An oil-filled transformer tank has a bolted cover over a flat rubber gasket. If the bolts are pulled too tight, the rubber is crushed and later leaks. This part limits how far the cover can come down.

- The tank's rim is a flat steel frame, 50 mm wide, round an opening of 1272 × 572 mm. Widths below are from the opening's edge.
- The gasket covers the rim out to 42 mm. It is 5 mm thick when free and should be squeezed by a fifth.
- 36 M10 bolts, at most 111 mm apart, stand 30 mm out and press the cover down.
- The cover is a flat 6 mm plate that reaches past the rim.
- The limit must act along all four sides. It need not seal.
- It must stay in place when the cover is off.
- The joint stands in rain, at −30 to +40 °C outside and with hot oil below.
- 1800 pieces a year, six to a tank.

A fifth off 5 mm leaves 4 mm, so the stop is a bar 4 mm high. Once the cover touches it, the bar holds up only the cover's edge. The bolts stand 14 mm inside the bar, so more torque tips the thin cover over it, and about half of the added force still squeezes the rubber. The bar alone therefore doesn't guard against bolts that are pulled too tight. Each of the 36 bolts needs a stop of its own, and the gasket lies between them and the bar. So the gasket's designer is asked for a gasket hole of 20 mm at each bolt, and for a steel ring in it, 4 mm high, 11 mm inside and 18 mm outside, glued to the rim. The ring carries the added force straight down to the rim. The rings are a separate piece, 36 to a tank. They reach 39 mm out, which leaves 5 mm to the bar. The bar is as high as they are, and holds up the cover's edge between the bolts. The program below builds only the bar. Until the rings and their gasket holes are made, bolts that are pulled too tight can still crush the rubber.

Only the strip from 42 to 50 mm is free on the rim. A 4 mm square bar lies in its middle, from 44 to 48 mm. That leaves 2 mm to the gasket, and 2 mm to the rim's edge for a weld.

All pieces are 572 mm long. One fits a short side. Two fit a long side, where 2 × 572 = 1144 mm lie within the 1272 mm opening. The gaps between them do no harm, because the stop sets a height and seals nothing. One length then serves the whole frame.

S235 square bar needs only a saw cut. It is welded to the rim, so it can't be lost or left out when the cover is lifted.

The part in CadQuery (millimetres):

```python
"""Gasket stop."""

import cadquery as cq

TANK_D = 580
WRAP_T = 4
RIM_W = 50
GASKET_W = 42
GASKET_GAP = 4  # also the height of the rings round the bolts
RIM_INNER_D = TANK_D - 2 * WRAP_T

result = (
    cq.Workplane("XY", origin=(0, GASKET_W + 2, 0))
    .box(RIM_INNER_D, RIM_W - GASKET_W - 4, GASKET_GAP, centered=(True, False, False))
)
```
